A folding footrest needs 20,000 of these a year: the right-hand leg of the narrower of two crossed frames, used indoors. Taking the pivot as datum, a 6 mm hinge rod enters the inside face 96 mm toward the head and a 6 mm tie rod 114 mm toward the foot, both by 14 mm and on the leg's centre line. An M6 screw comes through from outside and ends 0.5 mm short of the inside face. Its lock nut, 10 mm across flats and 6 mm high, bears 9.5 mm from the outside face; it must not turn or stand proud, because a board folds past 1 mm away. The floor is 56 mm below the pivot with the leg leaning at 23°, and 98 mm below at 48°. It pushes up with 150 N, 108 mm out. When folded, the leg must clear rods whose surfaces are 113 mm from the pivot at the head and 129 mm at the foot. The player's heel rests beside the head's upper corner.

Everything except the through hole opens on the inside face, so this leg can be cut in one clamping from 21 x 18 mm beech strip with 2 mm chamfers.

Folding sets the length. The leg runs 110 mm to the head and 127.5 mm to the foot; with 2 mm corner rounds it clears the rods by 2.7 and 1.2 mm. The foot's lower corner has a 10 mm radius, on which the leg rolls as its lean changes. The upper corner of the head is cut back by 6 mm with a 16 mm arc, for the player's heel.

An 11.5 mm counterbore leads to a hexagon seat 10.1 mm across flats and 8.5 mm deep. It holds the nut without a spanner, 2.5 mm below the face. There the floor's 16 N·m meets about 1,130 mm³ of section: 14 MPa.

Both rod seats are 6.3 mm across and 15 mm deep, which leaves room for epoxy and 3 mm of wood behind.

The model, in FreeCAD:

```python
"""Right inner leg."""

import math

import FreeCAD as App
import Part
from FreeCAD import Vector

BOARD_L = 234
EDGE_CHAMFER = 2  # on the long edges of board and legs
SLOTS = 4
SLOT_PITCH = 18
TOE_TO_SLOT = 13
HEEL_TO_HINGE = 11
LEG_W, LEG_T = 21, 18
INNER_FOOT, INNER_HEAD = 127.5, 110  # both ends fold past the long rods, with 1.2 or more to spare
INNER_FOOT_R, INNER_CORNER_R = 10, 2
HEAD_EASE, HEAD_EASE_R = 6, 16  # the corner of the inner leg beside the player's heel
PIVOT_TO_HINGE = 96
ROD_D = 6
ROD_GRIP = 14  # length of rod in each seat
GLUE_LINE, END_ROOM = 0.15, 1  # room for epoxy round the rod and under its end
PIVOT_HOLE = 6.3
POCKET_D = 11.5  # counterbore above the nut's seat
NUT_MOUTH = 4
NUT_SEAT_AF, NUT_SEAT_R, NUT_SINK = 10.1, 1.5, 8.5  # the screw stands two pitches out of the nut
SEAT_D, SEAT_DEPTH = ROD_D + 2 * GLUE_LINE, ROD_GRIP + END_ROOM
TOE_X = BOARD_L - HEEL_TO_HINGE
SLOT_X = [TOE_X - TOE_TO_SLOT - k * SLOT_PITCH for k in reversed(range(SLOTS))]
INNER_SEATS = (-PIVOT_TO_HINGE, SLOT_X[-1] - PIVOT_TO_HINGE)  # folded, the foot rod lies in the last slot
RIGHT = -1


def cheek(side, x=0):
    """The broad face of a leg that looks to that side."""
    return Vector(x, side * LEG_T / 2, 0)


def edges_along(shape, axis):
    return [
        e for e in shape.Edges
        if isinstance(e.Curve, Part.Line) and abs(e.tangentAt(e.FirstParameter).dot(axis)) > 0.999
    ]


def edges_at(shape, *middles):
    return [e for e in shape.Edges if any((e.CenterOfMass - m).Length < 1e-4 for m in middles)]


def inner_leg_outline():
    edge = LEG_W / 2
    half_chord = HEAD_EASE / math.sqrt(2)
    sagitta = HEAD_EASE_R - math.sqrt(HEAD_EASE_R**2 - half_chord**2)
    bulge = HEAD_EASE / 2 + sagitta / math.sqrt(2)

    ease_start = Vector(-INNER_HEAD, -LEG_T, edge - HEAD_EASE)
    ease_mid = Vector(HEAD_EASE - INNER_HEAD - bulge, -LEG_T, edge - HEAD_EASE + bulge)
    ease_end = Vector(HEAD_EASE - INNER_HEAD, -LEG_T, edge)
    ease = Part.Arc(ease_start, ease_mid, ease_end).toShape()
    sides = Part.makePolygon([
        ease_end,
        Vector(INNER_FOOT, -LEG_T, edge),
        Vector(INNER_FOOT, -LEG_T, -edge),
        Vector(-INNER_HEAD, -LEG_T, -edge),
        ease_start,
    ])
    outline = Part.Face(Part.Wire([ease] + sides.Edges)).extrude(Vector(0, 2 * LEG_T, 0))
    outline = outline.makeFillet(INNER_FOOT_R, edges_at(outline, Vector(INNER_FOOT, 0, -edge)))
    return outline.makeFillet(
        INNER_CORNER_R,
        edges_at(outline, Vector(INNER_FOOT, 0, edge), Vector(-INNER_HEAD, 0, -edge)),
    )


side = RIGHT
inward = Vector(0, side, 0)  # from the drilled cheek into the leg

nut_r = NUT_SEAT_AF / math.cos(math.pi / 6) / 2
corners = [
    cheek(-side) + Vector(nut_r * math.cos(k * math.pi / 3), 0, nut_r * math.sin(k * math.pi / 3))
    for k in range(6)
]
nut_seat = Part.Face(Part.makePolygon(corners + corners[:1])).extrude(inward * NUT_SINK)
nut_seat = nut_seat.makeFillet(NUT_SEAT_R, edges_along(nut_seat, Vector(0, 1, 0)))

leg = Part.makeBox(INNER_HEAD + INNER_FOOT, LEG_T, LEG_W, Vector(-INNER_HEAD, -LEG_T / 2, -LEG_W / 2))
leg = leg.makeChamfer(EDGE_CHAMFER, edges_along(leg, Vector(1, 0, 0)))
leg = leg.common(inner_leg_outline())
leg = leg.cut(Part.makeCylinder(PIVOT_HOLE / 2, 2 * LEG_T, cheek(-side), inward))
leg = leg.cut(Part.makeCylinder(POCKET_D / 2, NUT_MOUTH, cheek(-side), inward))
for x in INNER_SEATS:
    leg = leg.cut(Part.makeCylinder(SEAT_D / 2, SEAT_DEPTH, cheek(-side, x), inward))
leg = leg.cut(nut_seat).removeSplitter()

result = leg
Part.show(result)
```
